This lid closes a drone's motor pod from below, carries the speed controller inside and hangs a spray atomizer outside. All positions are from the rotor axis.

- Pod: underside 84.9 mm across, four M3 threads on a 73 mm circle, at 45° to the arm.
- Controller: 60 mm round, bonded on, needs cooling. Three 5 mm lamps look down through the lid, 24 mm toward the frame, 9 mm apart. Its base has a recess 34 mm wide and 3 mm deep in the middle.
- Atomizer hanger: 34 mm flange, four M3 screws from below on a 27 mm circle, at 45° to the arm. A 4 mm lead comes up its centre.

The atomizer weighs about 0.3 kg with its stem and reaches 230 mm down, where crops may brush it. Water that gets into the pod must leave. 800 a year.

Aluminium suits a lid that is also the controller's heat sink. Its outer face looks down in the pod's lee, so the rotor's downwash doesn't strike it, but streams past its edge and stirs the air below. That air alone won't do: the controller loses about 20 W at hover, and 45 cm² of free face at some 25 W/m²K would shed it only at 180 K above the air. Most of the heat must cross the rim into the cast aluminium pod, whose sides do stand in the downwash. The controller's temperature in a loaded hover is still to be measured. I take 3 mm 5052-H32: a knock at the atomizer's end has a 230 mm lever, and the lid has to pass it from a 27 mm circle out to the 73 mm one.

It is a laser-cut disc of 83 mm, just inside the pod's edge, anodised. Four 3.4 mm holes take the lid screws.

The hanger's screws come from below, and the bonded controller covers the other side, so no loose nut could be held. Four 4.2 mm holes take M3 clinch nuts, whose heads disappear in the controller's recess. These holes are drilled in a jig, since pressed nuts need a truer hole than the laser leaves.

An 8 mm hole passes the lead and three 5.5 mm holes the lamps. Two 3 mm drains lie 35 mm out, beyond the controller's edge.

The part in build123d (millimetres):

```python
"""Rear pod lid."""

from build123d import *

CLEAR = {3: 3.4, 4: 4.5, 5: 5.5}  # ISO 273 medium
DRAIN_D = 3
CLINCH_HOLE = 4.2
POD_D = 86
LID_PCD = 73
LID_T = 3
LAMP_X = -24
LAMP_PITCH = 9
LAMP_D = 5
LID_DRAINS = [(s * 35, 0) for s in (1, -1)]  # either side of the speed controller
HANGER_PCD = 27
HANGER_WAY = 8
CUT = Mode.SUBTRACT


def corners(x, y):
    return [(x, y), (-x, y), (-x, -y), (x, -y)]


def ring_of(pcd):
    """Four places on a bolt circle, between the axes."""
    return corners(pcd / 8 ** 0.5, pcd / 8 ** 0.5)


LAMPS = [(LAMP_X, k * LAMP_PITCH) for k in (-1, 0, 1)]
holes = [(HANGER_WAY, [(0, 0)]), (CLINCH_HOLE, ring_of(HANGER_PCD))]

with BuildPart() as p:
    with BuildSketch():
        Circle(POD_D / 2 - 1.5)
        for d, places in [(CLEAR[3], ring_of(LID_PCD)), (LAMP_D + 0.5, LAMPS), (DRAIN_D, LID_DRAINS), *holes]:
            with Locations(*places):
                Circle(d / 2, mode=CUT)
    extrude(amount=LID_T)

result = p.part
```
